The inner link of a chain that measures an index or ring finger. It starts under the palm and passes between two fingers to a pivot on top. Origin on the root pin; x along the root fork's axis at 0° of travel; y toward the back of the hand; mm.

- Root fork: 3.6 slot, bush faces 3.4 apart, flat floor 4.0 behind the pin. Travel 90° toward the palm and 35° toward the back, with stops. The 3 mm pin turns with the link.
- Upper fork: its foot, 5.6 by 9, lies flat on the link round (24.8, 37.9), with M2 countersunk screws at (25.4, 40.0) and (24.2, 35.8). It stands on one face for right hands and on the other for left.
- Skin web: keep free x < 29 from y 6 to 15.
- The next finger brushes past: nothing may stand out of the free face.
- Load: 30 N sideways, 86 from the pin.
- 400 a year.

The gap between two fingers leaves room for a plate and little else, so this is a flat 3.04 mm plate, laser-cut and reamed. It runs forward under the web, turns, and climbs in front of it to the upper fork's foot. The strip is 5 mm wide, with its centre line rounded at 8 mm.

The sideways knock is the worst load. At the neck, 4.4 mm wide and 5.4 mm from the pin, it gives 30 × 80.6 / 6.8 = 360 MPa. That is beyond 6061-T6 and within 7075-T6.

Both screw holes are countersunk from both faces. One part then does for right and left hands. The two 1.1 mm deep countersinks leave 0.84 mm of straight hole between them.

A standard M2 head is up to 1.2 mm high and its cone would reach 4.4 mm at the top, so in a plain cone with a 3.8 mm mouth it would stand up to (4.4 - 3.8) / 2 = 0.3 mm out of the free face, in the next finger's way. All four are therefore sunk (4.4 - 2.2) / 2 = 1.1 mm deep with a 4 mm, 90° countersink: a 0.9 mm cone under a straight rim of 0.2 mm. The heads lie flush, with 0.4 mm between neighbouring mouths.

Shoulders cut into the outline round the pin meet the root fork's floor and set the travel.

The model, in build123d:

```python
"""First link. A flat plate that starts in the palm and climbs beside its digit. It is countersunk on both faces, and so serves either hand."""

import math
from build123d import *

PIN_PRESS = 0.02
EYE_R, FLOOR, FORK_ROOT = 4.5, 4, 8.8
NECK, NECK_X, TONGUE_R, SHOULDER = 2.2, 5.4, 3.7, (0.8, 3)
ROOT_PIN_D = 3
SMALL_CLEAR = 1.8
LARGE_CLEAR = 2.2
SHEET = 3.04
ROOT = (-90, 35)
LITTLE_ROOT = (ROOT[0], 50)  # over the short finger the first link leans further back
THUMB_ROOT = (-40, 70)
FIRST, LONG_FIRST, LITTLE_FIRST, THUMB_FIRST, ELBOW = (50, 44), (55, 40), (47, 44), (38, -15), 60  # a first link's length and rise; its fork points ELBOW below that line, which lifts the post clear of a bent finger
SIDE_W = 5
THUMB_W = 7
SIDE_R = 8
SIDE_X = 10
SIDE_KNEES = {FIRST: [(39, 0)], LONG_FIRST: [(38, 0)], LITTLE_FIRST: [(35, 0)], THUMB_FIRST: []}  # it runs close under the web, which ends 18 ahead of the knuckle, and climbs beside the first bone
POST_W = 5.6
POST_R = 2
POST_PITCH = 4.4
POST_MID = -FORK_ROOT - POST_W / 2
POST_SCREWS = [(POST_MID, s * POST_PITCH / 2) for s in (-1, 1)]
SINK_D, SINK_RIM = 4, 0.2  # the straight rim over the cone lets an M2 head lie flush, 1.1 deep in all
THENAR_SCREWS = [(12.5, 0), (18, 0)]


def polar(r, angle):
    return Vector(r * math.cos(math.radians(angle)), r * math.sin(math.radians(angle)))


def spot(frame, *xyz):
    return (frame * Pos(*xyz)).position


def shoulders(travel, wide, nose):
    """Round a tongue whose neck points along +x: the two stop flats that meet the fork's floor, and the nose between them."""
    upper, lower = 180 - travel[1], 180 - travel[0]
    return [*(polar(FLOOR, upper) + polar(t, upper - 90) for t in wide[::-1]), polar(nose, (upper + lower) / 2), *(polar(FLOOR, lower) + polar(t, lower + 90) for t in wide)]


def tongue(travel, reach, stops=(SHOULDER, TONGUE_R)):
    a, b, nose, c, d = shoulders(travel, *stops)
    with BuildSketch() as outline:
        with BuildLine():
            Polyline(c, d, (NECK_X, -NECK), (reach, -NECK), (reach, NECK), (NECK_X, NECK), a, b)
            ThreePointArc(b, nose, c)
        make_face()
    return outline.sketch


def root_travel(size):
    return {LITTLE_FIRST: LITTLE_ROOT, THUMB_FIRST: THUMB_ROOT}.get(size, ROOT)


def fork_place(size):
    return Location(polar(*size), size[1] - ELBOW)


def side_line(size):
    """The middle line of a first link, from its tongue to the post of its fork."""
    post = spot(fork_place(size), POST_MID, -EYE_R / 2)
    if not SIDE_KNEES[size]:
        return Wire([Edge.make_line((SIDE_X, 0), post)])
    with BuildLine(mode=Mode.PRIVATE) as line:
        FilletPolyline((SIDE_X, 0), *SIDE_KNEES[size], post, radius=SIDE_R)
    return Wire(line.edges())


def stripe(line, width):
    with BuildSketch() as outline:
        if len(line.edges()) > 1:
            SlotArc(line, width)
        else:
            SlotCenterPoint(line @ 0.5, line @ 1, width)
    return outline.sketch


def first_link_outline(size):
    with BuildSketch() as outline:
        add(tongue(root_travel(size), SIDE_X))
        add(stripe(side_line(size), THUMB_W if size == THUMB_FIRST else SIDE_W))
        with Locations(fork_place(size) * Pos(POST_MID, 0)):
            RectangleRounded(POST_W, POST_PITCH + POST_W, POST_R)
    return outline.sketch


size = FIRST

with BuildPart() as part:
    extrude(first_link_outline(size), amount=SHEET / 2, both=True)
    Hole((ROOT_PIN_D - PIN_PRESS) / 2)
    with Locations(*[fork_place(size) * Location((x, y, s * (SHEET / 2 - SINK_RIM)), (90 - 90 * s, 0, 0)) for x, y in POST_SCREWS for s in (-1, 1)]):
        CounterSinkHole(LARGE_CLEAR / 2, SINK_D / 2, SHEET, 90)  # it also clears the rim above its cone
    if size == THUMB_FIRST:
        with Locations(*THENAR_SCREWS):
            Hole(SMALL_CLEAR / 2)

result = part.part
```
